A rubber strap holds an auger's shaft down in a steel post. It starts at the post's left side, goes over the shaft and comes down on the right, where it needs something to hook on. Please design that.

Measure from the post's centre line and the underside of its foot. The post is flat, 54 mm wide and 5 mm thick, and you have its front face. The strap's eyes are 12 mm thick with slots of 18 x 6.6 mm. With no shaft in place, the last eye hangs 35 mm right of centre at a height of 65 mm. A 22.2 mm washer sits on the same face, 14.5 mm left of centre at 111 mm; keep clear of it.

The strap pulls upward with up to 100 N and must not slip off by itself. A mittened hand works beside it, in salt and frost. We build 6,000 a year.

A slot of 6.6 mm takes a 6.35 mm round rod. I use S355, since it has to be welded to the post's face, and powder coat it with the post.

The rod is an inverted V with 88 degrees between its legs. Each end points down and outward, so an upward pull draws the eye along the rod toward the post, away from the tip. With the apex at 101.5 mm, the right leg passes through the eye's resting place, and about 25 mm of it stands past the post's edge, enough for the 12 mm eye. The V clears the washer by about 3.5 mm. Both legs are alike, so it can't be welded on the wrong way round.

Even if it were held only at the bend, 100 N × sin 44° × 54 mm makes 3.8 N m, or 150 MPa against 355. A wire former makes it in one bend, with an inside radius of about one rod diameter. The ends are chamfered 0.6 mm for the hand and the rubber.

The part in CadQuery (millimetres):

```python
"""Hook rod. The origin is where the axes of its legs meet: on the post's centre line,
101.5 mm above the underside of its foot and half a rod diameter in front of its face."""

from math import cos, radians, sin, tan
import cadquery as cq

ROD_D, ROD_BEND_R, ROD_ANGLE, ROD_LEG, ROD_CHAMFER = 6.35, 9.5, 88, 54, 0.6


def rod_tip():
    """The left tip of the rod, from the point where the axes of the legs meet."""
    half = radians(ROD_ANGLE / 2)
    return cq.Vector(-sin(half), 0, -cos(half)) * (ROD_LEG + ROD_BEND_R / tan(half))


tip = rod_tip()
half = radians(ROD_ANGLE / 2)
bend = tip.normalized() * (ROD_BEND_R / tan(half))  # where the left leg meets the bend

path = (
    cq.Workplane("XZ")
    .moveTo(tip.x, tip.z)
    .lineTo(bend.x, bend.z)
    .threePointArc((0, ROD_BEND_R - ROD_BEND_R / sin(half)), (-bend.x, bend.z))
    .lineTo(-tip.x, tip.z)
)

result = (
    cq.Workplane(cq.Plane(origin=tip, xDir=(0, 1, 0), normal=tip * -1))
    .circle(ROD_D / 2)
    .sweep(path)
    .faces("%PLANE")
    .edges()
    .chamfer(ROD_CHAMFER)
)
```
